Job: seal and anchor a motor's power lead where it enters a low plastic outlet box. The lead is 6.4 mm across with a rubber jacket. It may be tugged with 30 N, pushed or twisted, and its cores must feel none of it.

Datum: the box's front face at its foot, y inward, z up. The lead's axis is at z = 4.7. The front wall is 2 mm thick, with an opening that is a 9 mm arch over the lead, widening to 9.6 at the foot and open below. A bulkhead stands from y = 5.3 to 7.1 with a slot about 8.7 wide at the lead. Between wall and bulkhead there is 3.3 mm at the foot and 2.6 under the ceiling, which is at z = 9.9.

The box is lowered over the lead and screwed down onto a sponge gasket at z = 0. Surroundings: IP65 splash, oil mist, 80 °C. 20,000 a year.

The box comes down from above, so the part has to fill an opening with no lower edge and be caught as the box closes. I mould it in NBR directly onto the jacket, over 8 mm of length, which makes the lead and its anchor one piece.

A flange 14 mm wide and 3 mm thick stands between wall and bulkhead. It slips in at the foot and is pinched toward the ceiling, where the gap narrows. It is 10.2 mm high under a 9.9 mm ceiling, so closing the box presses it onto the gasket. Wider than both openings, it takes pull on the wall and push on the bulkhead, and its flat foot stops twist.

The nose follows the arch and is 0.2 mm larger all round, so it seals in the front wall. Its straight, widening sides let the box slide down over it. A round tail, 8.4 mm across, runs on through the bulkhead's slot to y = 7.5 and lengthens the bond.

The part in FreeCAD (millimetres):

```python
"""Power grommet. Moulded onto the lead's jacket. Its square flange is shut in between the outlet's front wall and bulkhead, and takes pull, push and twist."""

import math

import FreeCAD as App
import Part
from FreeCAD import Vector

OUTLET_H = 11.9
OUTLET_WALL = 2
LEAD_D = 6.4
LEAD_Z = 4.7
GROMMET_NOSE_W, GROMMET_W, GROMMET_T, GROMMET_PROUD, GROMMET_SQUEEZE = 9, 14, 3, 0.5, 0.3
GROMMET_END = 7.5  # its tail runs on through the bulkhead, for a longer bond


def arch(width, play=0):
    """The outline of the power grommet's nose: round over the lead, and widening to the foot."""
    radius = width / 2 + play
    centre = Vector(0, 0, LEAD_Z)
    foot = Vector(radius + 0.3, 0, 0)
    shoulder = Vector(radius - 0.01, 0, LEAD_Z + 0.25)

    # The straight side ends where it first meets the round
    side = shoulder - foot
    side.normalize()
    along = (centre - foot).dot(side)
    off = (foot + side * along - centre).Length
    right = foot + side * (along - math.sqrt(radius**2 - off**2))
    left = Vector(-right.x, 0, right.z)
    left_foot = Vector(-foot.x, 0, 0)

    return Part.Face(Part.Wire([
        Part.LineSegment(left_foot, foot).toShape(),
        Part.LineSegment(foot, right).toShape(),
        Part.Arc(right, Vector(0, 0, LEAD_Z + radius), left).toShape(),
        Part.LineSegment(left, left_foot).toShape(),
    ]))


flange = Part.makeBox(GROMMET_W, GROMMET_T, OUTLET_H - OUTLET_WALL + GROMMET_SQUEEZE,
                      Vector(-GROMMET_W / 2, OUTLET_WALL + 0.15, 0))
flange = flange.makeFillet(0.5, [e for e in flange.Edges if abs(e.Length - GROMMET_T) < 1e-6])

nose = arch(GROMMET_NOSE_W, 0.2).extrude(Vector(0, OUTLET_WALL + 0.5, 0))

sleeve = Part.makeCylinder(GROMMET_NOSE_W / 2 - 0.3, GROMMET_PROUD + GROMMET_END,
                           Vector(0, -GROMMET_PROUD, LEAD_Z), Vector(0, 1, 0))
hole = Part.makeCylinder(LEAD_D / 2, GROMMET_PROUD + GROMMET_END + 2,
                         Vector(0, -GROMMET_PROUD - 1, LEAD_Z), Vector(0, 1, 0))

grommet = flange.fuse(nose).removeSplitter()
grommet = grommet.fuse(sleeve).removeSplitter()
grommet = grommet.cut(hole).removeSplitter()

result = grommet
Part.show(result)
```
